Two inductive switches, M12 × 1 and 55 mm long with nuts 17 mm across flats, end the 90 mm lift stroke of a driverless forklift, and need a holder on the mast; measured from the lift screw's axis and the floor, they point backward at a steel flag 138 mm to the side, whose face is 58 mm behind, and stand 427 and 533 mm up, with some adjustment in height. The mast's outer face is 108.5 mm to the side, with M8 threads 15 mm ahead of the axis at 445 and 515 mm height, and the carriage's guide blocks sweep the space from 23.5 mm behind the axis, out to 121 mm. The only loads are vibration and the pull of the cables, indoors, and 200 are needed a year.

The switches face backward and the mast offers a side face, so an angle with one bend joins the two. It is laser cut from 3 mm S235, folded and zinc plated; 156 mm of height takes in both switches.

One wing lies on the mast with two 9 mm holes for the M8 screws. The other stands out to 156 mm, with its rear face 18 mm behind the lift axis, 5.5 mm clear of the passing guide blocks.

Each switch sits in an upright slot, 26 by 12.5 mm, between its two nuts. That gives almost 7 mm of adjustment up and down for the stroke's end, and the nuts set the gap to the flag.

The part in build123d (millimetres):

```python
"""Switch bracket."""

import math
from build123d import *

X, Y, Z = Vector(1, 0, 0), Vector(0, 1, 0), Vector(0, 0, 1)
CUT = Mode.SUBTRACT
CLEAR = {3: 3.4, 4: 4.5, 5: 5.5, 6: 6.6, 8: 9, 10: 11, 12: 13.5}
LEG_X = 96
UPRIGHT = 25
RAIL_Y = 18
UPRIGHT_OUT = LEG_X + UPRIGHT / 2
STROKE = 90
FLAG_X = 138
FLAG_Z = 435
SWITCH_SCREWS, SWITCH_PLATE = [(-15, FLAG_Z + z) for z in (10, 80)], 3
LIMITS_Z = (FLAG_Z - 8, FLAG_Z + STROKE + 8)  # the flag is 20 high, and its edge reaches each switch's axis 2 before the stroke's end


def on(at, way=Z, across=None):
    """A place whose z axis points along way."""
    return Location(Plane(at, across or (Y if abs(Vector(way).normalized().X) > 0.9 else X), way))


def about(middle, size):
    return middle - size / 2, middle + size / 2


def level(z):
    return Plane.XY.offset(z)


def front_plane(y):
    """Sketches in x and z, facing -y."""
    return Plane.XZ.offset(-y)


def sketch(plane, corners):
    """A closed outline; a third number rounds that corner."""
    with BuildSketch(plane) as outline:
        Polygon(*[c[:2] for c in corners], align=None)
        for u, v, radius in (c for c in corners if len(c) > 2 and c[2]):
            fillet(outline.vertices().sort_by_distance((u, v, 0))[0], radius)
    return outline.sketch


def plate(plane, corners, thickness, mode=Mode.ADD):
    extrude(sketch(plane, corners), thickness, dir=plane.z_dir, mode=mode)


def slots(plane, centres, length, width, depth, angle=0, mode=CUT):
    with BuildSketch(plane) as outline:
        with Locations(*centres):
            SlotOverall(length, width, rotation=angle)
    extrude(outline.sketch, depth, dir=plane.z_dir, mode=mode)


def rods(points, way, diameter, length, mode=Mode.ADD):
    with Locations(*[on(p, way) for p in points]):
        Cylinder(diameter / 2, length, align=(Align.CENTER, Align.CENTER, Align.MIN), mode=mode)


def drill(points, way, diameter, depth):
    rods(points, way, diameter, depth, CUT)


def fold(plane, path, thickness, radius=None):
    """Sheet that is folded along a path of (u, v, low, high): it lies left of the path, and reaches from low to high across the plane."""
    radius, up = radius or thickness, plane.z_dir
    spots = [plane.from_local_coords(p[:2]) for p in path]
    ways = [(b - a).normalized() for a, b in zip(spots, spots[1:])]
    turns = [0, *(math.atan2(a.cross(b).dot(up), a.dot(b)) for a, b in zip(ways, ways[1:])), 0]
    skins = [radius + thickness * (turn > 0) for turn in turns]
    setbacks = [skin * math.tan(abs(turn) / 2) for skin, turn in zip(skins, turns)]
    for k, way in enumerate(ways):
        left, start, end = up.cross(way), spots[k] + way * setbacks[k], spots[k + 1] - way * setbacks[k + 1]
        (low, high), (next_low, next_high), length = path[k][2:], path[k + 1][2:], (end - start).length
        plate(Plane(start, way, -left), [(0, low), (length, next_low), (length, next_high), (0, high)], -thickness)
        if abs(turn := turns[k + 1]) > 1e-6:
            hand = math.copysign(1, turn)
            edge = sketch(Plane(end, left, way), [(0, next_low), (thickness, next_low), (thickness, next_high), (0, next_high)])
            revolve(edge, Axis(end + left * hand * skins[k + 1], up * hand), abs(math.degrees(turn)))


def strip(path, low, high):
    return [(*p, low, high) for p in path]


middle = FLAG_Z + STROKE / 2
with BuildPart() as bracket:
    fold(level(0), strip([(FLAG_X + 18, RAIL_Y), (UPRIGHT_OUT, RAIL_Y), (UPRIGHT_OUT, -30)], *about(middle, 156)), SWITCH_PLATE)
    slots(front_plane(RAIL_Y), [(FLAG_X, z) for z in LIMITS_Z], 26, 12.5, SWITCH_PLATE, 90)
    drill([(UPRIGHT_OUT, *p) for p in SWITCH_SCREWS], X, CLEAR[8], SWITCH_PLATE)

result = bracket.part
```
